This housing carries nitrogen at up to 6.9 bar gauge through the measuring section of a mass flow controller; 1,500 are needed a year, from the shop's 40 mm square bar. From its outlet face, it holds a 22 mm bypass at 30 to 62 mm, oversize over its upstream 5 mm, and a 23.8 by 0.5 mm screen at the inlet face; on top are sensor ports at 26 and 66 mm, M3 sensor screws at 18 and 74 mm, and M3 bracket screws at 10 and 88.5 mm, 8 and 3 mm either side of centre. Each end takes a block with a 25.2 to 30.8 mm O-ring groove and four 1/4-28 screws on a 28.6 mm square, and two M4 x 10 screws, 42 by 18 mm apart on a diagonal centred at 46 mm, hold it to a 3 to 6 mm panel.

The bypass and screen go in from the inlet end, so the bore steps down from there: 24 mm for the screen, 22.4 mm to a depth of 30 mm, 22 mm to 62 mm, then 21 mm right through. The 22.4 mm entry lets the oversize land pass freely, so it is pressed only over its last 5 mm of travel. The 0.5 mm step stops the bypass 30 mm from the outlet face. The 2 mm sensor ports lie 4 mm beyond its ends and so pick up its whole pressure drop.

I mill the body from 316L and passivate it, for clean gas. At 38.1 mm square, 0.95 mm a side comes off the bar. The end faces stay flat, because the blocks carry the grooves. Each joint pushes with 0.69 × π/4 × 30.8² = 514 N, or 129 N a screw.

With the thinnest panel the M4 screws reach 7 mm in, so their threads are 7.5 mm deep. The drilled holes still end 1.3 mm from the bore.

The part in build123d (millimetres):

```python
"""Meter body."""

from build123d import *

M3 = (3, 0.5)
M4 = (4, 0.7)
UNF_QUARTER = (6.35, 0.907)
EDGE = 0.3
SIDE, BODY_L = 38.1, 92
BOLT_PITCH, BOLT_DEPTH = 28.6, 9
MOUNT_HOLES = [(-21, -9), (21, 9)]
MOUNT_DEPTH, TAP_DEPTH = 7.5, 5.2  # both mounting screws clamp a panel of 3 to 6
MIDDLE = BODY_L / 2
ENTRY, BORE, THROAT = 22.4, 22, 21
BYPASS_L = 32
SCREEN_D = 24
SCREEN_T = 0.5
BODY_ARROW = (52, 49, 5, 12, 14)  # x of its middle, length, width, head length, head width
ARROW_DROP = 3
ENGRAVE = 0.2
TAP_PITCH, TAP_D = 40, 2
BASE_SCREWS = [(-28, 0), (28, 0)]
COVER_X = 51
COVER_Y = -2.5
FOOT_XS = (-41, 37.5)
FOOT_SCREWS = [(x, y) for x in FOOT_XS for y in (-5.5, 5.5)]


def tap_drill(thread):
    return round((thread[0] - thread[1]) * 20) / 20


def tapped(thread, depth):
    Hole(thread[0] / 2, depth)
    Hole(tap_drill(thread) / 2, depth + 2 * thread[1])


def bolt_square():
    return GridLocations(BOLT_PITCH, BOLT_PITCH, 2, 2)


def arrow_points(z, x, length, width, head_l, head_w):
    tip, tail = x - length / 2, x + length / 2
    half = [(tip + head_l, head_w / 2), (tip + head_l, width / 2), (tail, width / 2)]
    return [(tip, z)] + [(a, z - b) for a, b in half] + [(a, z + b) for a, b in reversed(half)]


def flow_arrow(z, sizes):
    """Engraves the outline of the flow arrow into the back face."""
    path = Wire.make_polygon([(a, SIDE / 2, b) for a, b in arrow_points(z, *sizes)])
    for line in path.edges():
        with BuildSketch(Plane(line @ 0, x_dir=(0, 1, 0), z_dir=line % 0)) as vee:
            RegularPolygon(ENGRAVE, 4)
        extrude(vee.sketch, line.length, mode=Mode.SUBTRACT)


with BuildPart() as body:
    Box(BODY_L, SIDE, SIDE, align=(Align.MIN, Align.CENTER, Align.CENTER))
    chamfer(body.edges(), EDGE)
    with Locations(Plane.YZ.offset(BODY_L)):
        CounterBoreHole(THROAT / 2, BORE / 2, MIDDLE + BYPASS_L / 2)
        Hole(ENTRY / 2, MIDDLE - BYPASS_L / 2)
        Hole(SCREEN_D / 2, SCREEN_T)
    with Locations(Plane.YZ, Plane.YZ.offset(BODY_L)), bolt_square():
        tapped(UNF_QUARTER, BOLT_DEPTH)
    with Locations((MIDDLE, 0, SIDE / 2)):
        with GridLocations(TAP_PITCH, 0, 2, 1):
            Hole(TAP_D / 2, SIDE / 2)
        with Locations(*BASE_SCREWS):
            tapped(M3, TAP_DEPTH)
    with Locations(*[(COVER_X + x, COVER_Y + y, SIDE / 2) for x, y in FOOT_SCREWS]):
        tapped(M3, TAP_DEPTH)
    with Locations((MIDDLE, 0, -SIDE / 2)), Locations(*MOUNT_HOLES):
        tapped(M4, MOUNT_DEPTH)
    flow_arrow(-ARROW_DROP, BODY_ARROW)

result = body.part
```
